Under the front flap of a mower hangs a row of loose steel plates that stop stones. They swing on one 10 mm rod, and two of these cheeks carry the rod.

Take the rod's axis as datum. The flap is 3 mm sheet. The back of its vertical lip stands exactly above the rod, and the lip's lower edge is 13 mm up. The flap's underside meets the lip's back 40 mm up, with a 3 mm inside bend, and rises rearward from there at 35 degrees. An apron makes the lip 5 mm thick in all. Each cheek stands in a 4 mm gap between two hanging plates, which must stay free to swing.

The rod is pushed in from the side, through both cheeks. A stone's blow may pull it forward with 500 N at one cheek. Mud and water all season. We use 400 a year.

The 4 mm gap decides the thickness: 3 mm sheet leaves half a millimetre on each side for the plates to swing. It is laser-cut S235, flat, and welded into the flap's corner.

The cheek follows the flap's underside for about 74 mm and the back of the lip for 27 mm, so it is held on two edges at an angle and cannot fold back. Its corner is rounded to 4 mm, to clear the flap's bend.

Below the lip it reaches forward, passing 1 mm under the edge, so that there is metal all round the rod. The hole is 10.4 mm, which lets the rod pass two cheeks that are never welded quite in line. Above and below it 6.8 and 8.8 mm remain; a 500 N forward pull on those 47 mm² gives 11 MPa. The three corners around the rod are rounded, so that grass does not hang on them.

CAD program (build123d, mm):

```python
"""Flap cheek, in the mower's side view: x points forward, z up, and y = 0 is the middle of the sheet.

The rod's axis, the brief's datum, lies at x = 1511, z = 216.
"""

import math
from build123d import *

SKIN = 2
SHEET = 3
PLAY = 0.4  # of the rod in its hole
TOP = [(1134, 294), (1134, 387), (1201, 367), (1305, 367), (1363, 354.7)]  # outer face of the sheet that the flap is hinged to, at its front edge
KNUCKLE_D = 10
FLAP_SLOPE = 35
APRON = [(1482, 322), (1516, 315), (1516, 229)]
CURTAIN_ROD = (1511, 216)
CURTAIN_ROD_D = 10


def toward(point, length, degrees):
    return (point[0] + length * math.cos(math.radians(degrees)), point[1] + length * math.sin(math.radians(degrees)))


def heading(a, b):
    return math.degrees(math.atan2(b[1] - a[1], b[0] - a[0]))


def offset_from(point, degrees, along, up):
    return toward(toward(point, along, degrees), up, degrees + 90)


def height_on(a, b, x):
    return a[1] + (b[1] - a[1]) * (x - a[0]) / (b[0] - a[0])


def outline(corners):
    """A face from corners (u, v) or (u, v, radius)."""
    spots, runs = [Vector(*c[:2]) for c in corners], []
    for k, corner in enumerate(corners):
        here, r = spots[k], corner[2] if len(corner) > 2 else 0
        back, on = (spots[k - 1] - here).normalized(), (spots[(k + 1) % len(spots)] - here).normalized()
        half = math.radians(back.get_angle(on)) / 2
        reach = r / math.tan(half)
        runs.append([here + back * reach, here + (back + on).normalized() * (r / math.sin(half) - r), here + on * reach] if r else [here])
    edges = []
    for run, following in zip(runs, runs[1:] + runs[:1]):
        edges += [Edge.make_three_point_arc(*run)] if len(run) == 3 else []
        edges += [Edge.make_line(run[-1], following[0])] if (run[-1] - following[0]).length > 1e-6 else []
    face = Face(Wire(edges))
    return face if face.normal_at().Z > 0 else -face


def shifted(line, by):
    """An open line, moved to its right."""
    ways = [heading(a, b) for a, b in zip(line, line[1:])]
    turns = [(a, (b - a + 180) % 360 - 180) for a, b in zip(ways[:1] + ways, ways + ways[-1:])]
    return [toward(p, by / math.cos(math.radians(turn / 2)), way + turn / 2 - 90) for p, (way, turn) in zip(line, turns)]


def pierce(points, d):
    with Locations(*points):
        Circle(d / 2, mode=Mode.SUBTRACT)


FLAP_HINGE = offset_from(TOP[4], heading(TOP[3], TOP[4]), KNUCKLE_D / 2 + 1, KNUCKLE_D / 2)


def on_flap(along, up=0):
    return offset_from(FLAP_HINGE, -FLAP_SLOPE, along, up)


FLAP_LIP_X = APRON[1][0] - SKIN
FLAP_LINE = [on_flap(8), (FLAP_LIP_X, height_on(on_flap(0), on_flap(1), FLAP_LIP_X)), (FLAP_LIP_X, APRON[2][1])]

(x, z), inner = CURTAIN_ROD, shifted(FLAP_LINE, SHEET)
with BuildPart() as cheek:
    with BuildSketch(Plane.XZ):
        add(outline([on_flap(100, -SHEET), (*inner[1], SHEET + 1), (inner[2][0], z + 12), (x + 14, z + 12, 8), (x + 14, z - 14, 12), (x - 22, z - 14, 12), on_flap(100, -16)]))
        pierce([CURTAIN_ROD], CURTAIN_ROD_D + PLAY)
    extrude(amount=SHEET / 2, both=True)

result = cheek.part
```
